This panel closes one side of a miniature bookcase and holds its shelves. Each case has two; 10,000 a year, preferably one piece for both sides.

It is glued between a front and a rear post, 24 mm apart and 5 mm thick across the case, with all inner faces flush. The outer face must stay inside the posts' thickness. Measure heights from the panel's lower edge. The top rests at 180.6 mm. Every board is 3 mm thick. The bottom and ceiling boards have mid-planes at 1.5 and 179.1 mm, run past the panel front and rear, and reach 1 mm beyond its inner face.

Five shelves sit at 31.1, 60.7, 90.3, 119.9 and 149.5 mm. They slide in from the rear before the rear post is fitted. Their noses, rounded 1 mm above and below, stop 1.5 mm behind the panel's front edge. Their ends reach 0.8 mm past the inner face, give or take 0.2 mm, and bear over about 20 mm. A finger may press 5 N near one end. Indoor use, painted white.

A 3 mm MDF sheet gives a grain-free face for paint and sits 2 mm inside the posts' outer faces, so the side reads as a framed panel. It measures 24 × 180.6 mm.

Five grooves, 1 mm deep, carry the shelves and leave 2 mm of sheet behind them. They are 3.2 mm high, which gives a 3 mm shelf room for glue. Each is open at the rear for sliding in and stops 1.3 mm short of the front edge, so the front joint stays whole. The stopped end has 1.1 mm corners to follow the shelf's round nose.

With a shelf pushed away to its limit, 5 N bears on about 20 × 0.6 mm, or 0.4 MPa.

Rebates of the same depth at both ends take the bottom and ceiling boards. All cuts are on one face, so the router needs one set-up. The pattern is symmetrical about mid-height: turned upside down, the panel fits the other side.

The part in CadQuery (millimetres):

```python
"""Side panel. Origin in the middle of the inner face; upside down, it serves on the right."""

import cadquery as cq

DEPTH = 34        # over the posts
POST = 5          # square strip
FOOT = 9          # room under the bottom board
BOARD = 3         # sheet of the shelves, case boards and side panels
SHELVES = 5
PITCH = 29.6      # from board to board
SETBACK = 6.5     # from the face of the posts to the nose of a shelf
NOSE_R = 1        # routed edges
HOUSING = 1       # depth of the housings, grooves and rebates
PLAY = 0.2        # across a housing, for glue and the sheet's thickness
SAW_PLAY = 0.4    # off a sawn size that lies between two fixed faces
CASE_H = (SHELVES + 1) * PITCH + BOARD
SIDE_D = DEPTH - 2 * POST
GROOVE = BOARD + PLAY
GROOVE_L = DEPTH - POST - SETBACK + SAW_PLAY / 2  # stops short of the side panel's front edge
GROOVE_R = NOSE_R + PLAY / 2
LEVELS = [FOOT + BOARD / 2 + i * PITCH for i in range(SHELVES + 2)]
END_LEVELS = [LEVELS[0], LEVELS[-1]]
SHELF_LEVELS = LEVELS[1:-1]
CASE_MID = FOOT + CASE_H / 2

side = cq.Workplane("YZ").rect(SIDE_D, CASE_H).extrude(-BOARD)

# Grooves for the shelves, open at the rear, stopped and shaped to the noses at the front
grooves = (
    cq.Workplane("YZ")
    .pushPoints([((SIDE_D - GROOVE_L) / 2, z - CASE_MID) for z in SHELF_LEVELS])
    .rect(GROOVE_L, GROOVE)
    .extrude(-HOUSING)
    .edges("|X and <Y")
    .fillet(GROOVE_R)
)

# Rebates for the bottom and ceiling boards
rebates = (
    cq.Workplane("YZ")
    .pushPoints([(0, z - CASE_MID) for z in END_LEVELS])
    .rect(SIDE_D, GROOVE)
    .extrude(-HOUSING)
)

result = side.cut(grooves).cut(rebates)
```
